A small tracked robot has one cross axle that carries both front idler wheels and slides fore and aft to tension the rubber tracks. Measured from the robot's middle, it passes through a slot 6.3 mm high in each side wall (outer face at 45 mm). Each wheel turns on a bought shoulder screw that seats at 54 mm and has an M3 thread reaching 7 mm past its seat; the wheel's middle is at 60 mm. Two M3 screws, running fore and aft at 34 mm on either side, position the axle. Each track pulls back with 12 N, and a bump on one wheel may reach 87 N. It works in dry indoor dust, and one is needed a year.

The bump decides this part. With 87 N at 60 mm and the nearest support at 34 mm, the bending moment is 87 x 26 = 2260 N mm, right where the positioning screw crosses.

I use 6 mm bright free-cutting steel bar, which slides in the 6.3 mm slot as bought. With an M3 hole through it, the section modulus left is about 6.2 mm³, so the stress is about 365 MPa. That is close to the yield of drawn bar, so the bump needs a test.

The bar is faced to 108 mm, which puts its ends on the wheel screws' seats. Each end has an M3 thread 9 mm deep, 2 mm more than the screw uses. The cross holes are tapped right through, giving the positioning screws the full 6 mm of thread. Ends are chamfered 0.3 mm to enter the slots, and the steel is blackened against rust.

The model, in build123d:

```python
"""Idler axle."""

from build123d import *

LEFT, RIGHT = SIDES = (-1, 1)
HANG = (Align.CENTER, Align.CENTER, Align.MAX)
LEAD_IN = 0.3
PITCH, THREAD_ROOM = {2: 0.4, 2.5: 0.45, 3: 0.5}, 3  # ISO coarse threads; pitches drilled beyond a blind one
AXLE_SEAT_Y = 54
IDLER_AXLE_D, TENSION_Y, AXLE_THREAD_L = 6, 34, 9


def blind_thread(d, depth):
    """What a tap and its drill take away below z = 0."""
    with BuildPart() as cut:
        Cylinder(d / 2, depth, align=HANG)
        Cylinder((d - PITCH[d]) / 2, depth + THREAD_ROOM * PITCH[d], align=HANG)
    return cut.part


with BuildPart() as axle:
    Cylinder(IDLER_AXLE_D / 2, 2 * AXLE_SEAT_Y)
    chamfer(axle.edges().filter_by(GeomType.CIRCLE), LEAD_IN)
    with Locations((0, 0, AXLE_SEAT_Y), Location((0, 0, -AXLE_SEAT_Y), (180, 0, 0))):
        add(blind_thread(3, AXLE_THREAD_L), mode=Mode.SUBTRACT)
    with Locations(*[Location((0, 0, side * TENSION_Y), (0, 90, 0)) for side in SIDES]):
        Hole(3 / 2)  # M3, for the tension screws

result = axle.part
```
